Body of a small tracked robot, carrying everything else. Datum: middle of its underside, x across, y rearward, z up; mm.

- Gearmotors, 32 diameter: mounting faces at x ±82.5, axes at z 28.25, y 106.25 right and −106.25 left. Pilot 20; four M3 on a 26 circle.
- Idler axles, M6: same height, opposite ends; each slides 10 inward, 5 outward. A 5.2 square-necked M5 bolt sits 41 inward of each.
- M3 floor fixings: (±70, ±77), (±31, −22), (±31, 28), (±34, 51), (±34, 81), (44, −20), (44, 0), (−44, 20), (−44, 0).
- M4 threads, for screws undone at every battery change: (44, 20), (−44, −20).
- Rear switch, 19 × 12.7 body: x −50, z 28.
- Drive hubs turn beyond x ±88; motor screw heads are 2.4 high.
- Loads: 67 N from above; 150 N lengthwise on each idler, 23 outside the wall.
- Dry outdoor use; 150 a year.

Two motors and two sliding axles have to line up on opposite walls, so I cut nearly every opening in one flat blank and fold it. The sheet is 2.5 mm aluminium 5052-H32, which takes a bend at an inside radius of its own thickness. At 150 a year, laser and press brake need no dedicated tool. Four bends make a box of 170 × 254 × 48 mm, and the open corners are welded.

The walls rise 3.75 mm above the gearboxes, and the end walls clear them by 2.25 mm. Each axle slot is 21.6 × 6.6 mm: 15 mm of travel plus the bolt's clearance. A 5.8 mm square hole stops the clamp bolt from turning.

The motor's pilot hole is 20.3 mm. Only 1.15 mm remains between it and each screw hole, too little beside a laser cut, so those four are drilled in a jig. The two M4 threads are self-clinching nuts in 5.4 mm holes, since 2.5 mm of aluminium holds too few threads for a screw that is often undone.

CAD program (build123d, mm):

```python
"""Tray."""

import math
from build123d import *

TRACK_THICK = 3
TRACK_PITCH = 25
TRACK_HOLES = 29
LUG_HEIGHT = 4
WHEEL_D = 92.5
TEETH = 12
RUN_PITCHES = (TRACK_HOLES - TEETH) / 2
AXLE_Y = RUN_PITCHES * TRACK_PITCH / 2
AXLE_Z = WHEEL_D / 2 + TRACK_THICK + LUG_HEIGHT
M3_CLEAR = 3.4
M6_CLEAR = 6.6
CLINCH_NUTS = {3: (4.2, 6.3, 1.5), 4: (5.4, 7.9, 2)}  # self-clinching nuts: hole, body, height
TRAY_WIDTH = 170
TRAY_LENGTH = 254
TRAY_HEIGHT = 48
TRAY_Z = 25
TRAY_SHEET = 2.5  # also the inside radius of its bends
TRAY_CORNER_GAP = 0.2
TRAY_RELIEF = 1.5
WALL_OUT = TRAY_WIDTH / 2
WALL_IN = WALL_OUT - TRAY_SHEET
SWITCH_X, SWITCH_Z = -50, 53  # main switch in the rear wall
SWITCH_CUTOUT = (19.3, 13)
MOTOR_PILOT_D = 20
MOTOR_BOLT_CIRCLE = 26
MOTOR_PILOT_PLAY = 0.3
TENSION_IN, TENSION_OUT = 10, 5  # inward to fit the track, outward for its scatter and stretch
TENSION_BOLT_GAP = 41  # from the axle to the clamp bolt: a socket reaches its nut between the standoff and the pack
CLAMP_SQUARE = 5.8  # holds the neck of a DIN 603 M5 bolt, whose head no spanner reaches behind the wheel
STANDOFF_X, STANDOFF_Y = 70, 77
PACK_WIDTH = 25
FOAM_THICK = 3
FOAM_SQUEEZE = 1
PACK_GAP = FOAM_THICK - FOAM_SQUEEZE
PACK_X = WALL_IN - PACK_GAP - PACK_WIDTH / 2
STRAP_HOLE_X, STRAP_SCREW_Y, CRADLE_SCREW_YS = -24, 20, (-20, 0)
PLATE_SCREW_X, PLATE_SCREW_YS = 31, (-22, 28)
POWER_Y = 66
POWER_HOLES = (68, 30)
BOTTOM = (Align.CENTER, Align.CENTER, Align.MIN)
STANDOFFS = [(x, y) for x in (-STANDOFF_X, STANDOFF_X) for y in (-STANDOFF_Y, STANDOFF_Y)]
PLATE_SCREWS = [(x, y) for x in (-PLATE_SCREW_X, PLATE_SCREW_X) for y in PLATE_SCREW_YS]
CRADLE_HOLES = [(STRAP_HOLE_X, y) for y in CRADLE_SCREW_YS]
CRADLE_SCREWS = [(side * (PACK_X + x), side * y) for side in (-1, 1) for x, y in CRADLE_HOLES]
STRAP_SCREWS = [(side * (PACK_X + STRAP_HOLE_X), side * STRAP_SCREW_Y) for side in (-1, 1)]
POWER_SCREWS = [(i * POWER_HOLES[0] / 2, POWER_Y + j * POWER_HOLES[1] / 2) for i in (-1, 1) for j in (-1, 1)]


def bolt_circle(diameter):
    """Four places at 45 degrees to the axes."""
    return [(diameter / 2 * math.cos(a), diameter / 2 * math.sin(a)) for a in map(math.radians, range(45, 360, 90))]


def bent_strip(points, thickness, plane=Plane.XY):
    """The section of a sheet whose middle runs through the points, bent at an inside radius of one thickness."""
    with BuildSketch(plane) as section:
        with BuildLine():
            FilletPolyline(*points, radius=1.5 * thickness)
        trace(line_width=thickness)
    return section.sketch


def side_wall_holes():
    """Openings of the right wall, with X along the robot and the origin midway between the axles."""
    with BuildSketch() as holes:
        with Locations((AXLE_Y, 0)):
            Circle((MOTOR_PILOT_D + MOTOR_PILOT_PLAY) / 2)
        with Locations((-AXLE_Y + (TENSION_IN - TENSION_OUT) / 2, 0)):
            SlotOverall(TENSION_IN + TENSION_OUT + M6_CLEAR, M6_CLEAR)
        with Locations((-AXLE_Y + TENSION_BOLT_GAP, 0)):
            RectangleRounded(CLAMP_SQUARE, CLAMP_SQUARE, 0.5)
    return holes.sketch


def floor_holes():
    with BuildSketch() as holes:
        with Locations(*STANDOFFS, *PLATE_SCREWS, *POWER_SCREWS, *CRADLE_SCREWS):
            Circle(M3_CLEAR / 2)
        with Locations(*STRAP_SCREWS):
            Circle(CLINCH_NUTS[4][0] / 2)
    return holes.sketch


t = TRAY_SHEET
with BuildPart() as tray:
    for plane, across, along in ((Plane.XZ, TRAY_WIDTH, TRAY_LENGTH), (Plane.YZ, TRAY_LENGTH, TRAY_WIDTH)):
        half = (across - t) / 2
        section = bent_strip([(-half, TRAY_HEIGHT), (-half, t / 2), (half, t / 2), (half, TRAY_HEIGHT)], t, plane)
        extrude(section, amount=along / 2 - 2 * t, both=True)
        with BuildSketch(plane):  # above the corner reliefs the walls reach into the corners
            with Locations((-half, TRAY_HEIGHT), (half, TRAY_HEIGHT)):
                Rectangle(t, TRAY_HEIGHT - 2 * t - TRAY_RELIEF, align=(Align.CENTER, Align.MAX))
        extrude(amount=along / 2 - t - TRAY_CORNER_GAP, both=True)
    for side in (-1, 1):
        wall = Plane((side * WALL_IN, 0, AXLE_Z - TRAY_Z), x_dir=(0, side, 0), z_dir=(side, 0, 0))
        extrude(wall * side_wall_holes(), amount=t, mode=Mode.SUBTRACT)
        with Locations(*[wall.location * Pos(AXLE_Y + x, y) for x, y in bolt_circle(MOTOR_BOLT_CIRCLE)]):
            Cylinder(M3_CLEAR / 2, t, align=BOTTOM, mode=Mode.SUBTRACT)
    with Locations((SWITCH_X, TRAY_LENGTH / 2, SWITCH_Z - TRAY_Z)):
        Box(SWITCH_CUTOUT[0], 4 * t, SWITCH_CUTOUT[1], mode=Mode.SUBTRACT)
    extrude(floor_holes(), amount=t, mode=Mode.SUBTRACT)

result = tray.part
```
